Eight folding joints on a drone's arms are each locked by a sleeve that one person works by hand, without tools. Measured outward along the arm from the joint's centre, the fixed side has an M56 × 2 outside thread from −30 to −13 mm; the moving side is a 53.6 mm barrel up to 28 mm, then a cone at 30° to the axis, then a 49.4 mm neck. Locked, the sleeve must draw both sides together and hold them straight against 343 N upward, 700 mm out, without shaking loose; unlocked, it stays on the moving side, wholly between 22 mm and a stop pin at 93 mm. Dust and spray get at it, and 960 a year are needed.

This is a union nut, turned from 7075-T6 and hard anodised so that thread and cone resist wear. Screwed onto the fixed side, its inner cone pulls the moving side home.

A hand can't tighten the joint enough to resist 240 N·m by clamping alone, so the sleeve also fits closely: 53.7 mm on the barrel and 49.5 mm on the neck. It is 62 mm outside. If it took all the bending, its weakest ring between thread and barrel, 60 mm over 54 mm at a grip groove, would see about 33 MPa.

At 68 mm long it engages 15 mm of thread, and slides back 53 mm to the pin with its inner end at 25 mm, clear of the fold. An inner groove holds an O-ring of 2 mm cord, squeezed by a fifth on the neck, whose drag keeps the sleeve from working loose.

CAD program (FreeCAD, mm):

```python
"""Lock sleeve. A union nut: it screws onto the fixed seat, holds the moving seat by barrel and neck, and its cone draws it against the fixed seat's end face and the joint's hinge pin."""

import math
import FreeCAD as App
import Part
from FreeCAD import Vector

LEAD_IN = 0.5
BARREL_D = 53.6
THREAD_D = 56
NECK_D, CONE_FROM, CONE_SLOPE = 49.4, 28, math.tan(math.radians(30))
SLEEVE_D, SLEEVE_END_D, SLEEVE_BORE = 62, 60, 54
SLEEVE_PLAY = 0.1  # on the moving seat's barrel and neck, before hard anodising
SLEEVE_SEAT, SLEEVE_LIP = BARREL_D + SLEEVE_PLAY, NECK_D + SLEEVE_PLAY
SLEEVE_FROM, SLEEVE_TO, SLEEVE_THREAD, SLEEVE_TAPER = -28, 40, 17, 8
RELIEF_D, RELIEF_W = 56.4, 4
SLEEVE_GROOVES, SLEEVE_GROOVE_W, SLEEVE_GROOVE_D = (-6, 24), 4, 60
GLAND_AT = 34
GLAND_D = 52.6
GLAND_W = 2.65


def along_x(points):
    """A piece that is turned about X, from the (radius, x) points of its closed outline."""
    outline = Part.makePolygon([Vector(x, r, 0) for r, x in points + points[:1]])
    return Part.Face(outline).revolve(Vector(0, 0, 0), Vector(1, 0, 0), 360)


def cone_x(d):
    """Where the cone that the sleeve pulls on has a diameter."""
    return CONE_FROM + (BARREL_D - d) / 2 / CONE_SLOPE


RELIEF_AT = SLEEVE_FROM + SLEEVE_THREAD
SLEEVE_OUTSIDE = [(SLEEVE_END_D / 2, SLEEVE_FROM), (SLEEVE_D / 2, SLEEVE_FROM + SLEEVE_TAPER), (SLEEVE_D / 2, SLEEVE_TO - SLEEVE_TAPER), (SLEEVE_END_D / 2, SLEEVE_TO)]
SLEEVE_INSIDE = [(THREAD_D / 2, SLEEVE_FROM), (THREAD_D / 2, RELIEF_AT), (SLEEVE_BORE / 2, RELIEF_AT), (SLEEVE_BORE / 2, 0), (SLEEVE_SEAT / 2, LEAD_IN),
                 (SLEEVE_SEAT / 2, cone_x(SLEEVE_SEAT)), (SLEEVE_LIP / 2, cone_x(SLEEVE_LIP)), (SLEEVE_LIP / 2, SLEEVE_TO)]


def band(inner_d, outer_d, x, width):
    return along_x([(inner_d / 2, x), (outer_d / 2, x), (outer_d / 2, x + width), (inner_d / 2, x + width)])


sleeve = along_x(SLEEVE_OUTSIDE + SLEEVE_INSIDE[::-1])
for x in SLEEVE_GROOVES:  # a knurled grip lies between them
    sleeve = sleeve.cut(band(SLEEVE_GROOVE_D, 2 * SLEEVE_D, x, SLEEVE_GROOVE_W))
sleeve = sleeve.cut(band(NECK_D, RELIEF_D, RELIEF_AT, RELIEF_W))
sleeve = sleeve.cut(band(NECK_D, GLAND_D, GLAND_AT, GLAND_W))

result = sleeve
Part.show(result)
```
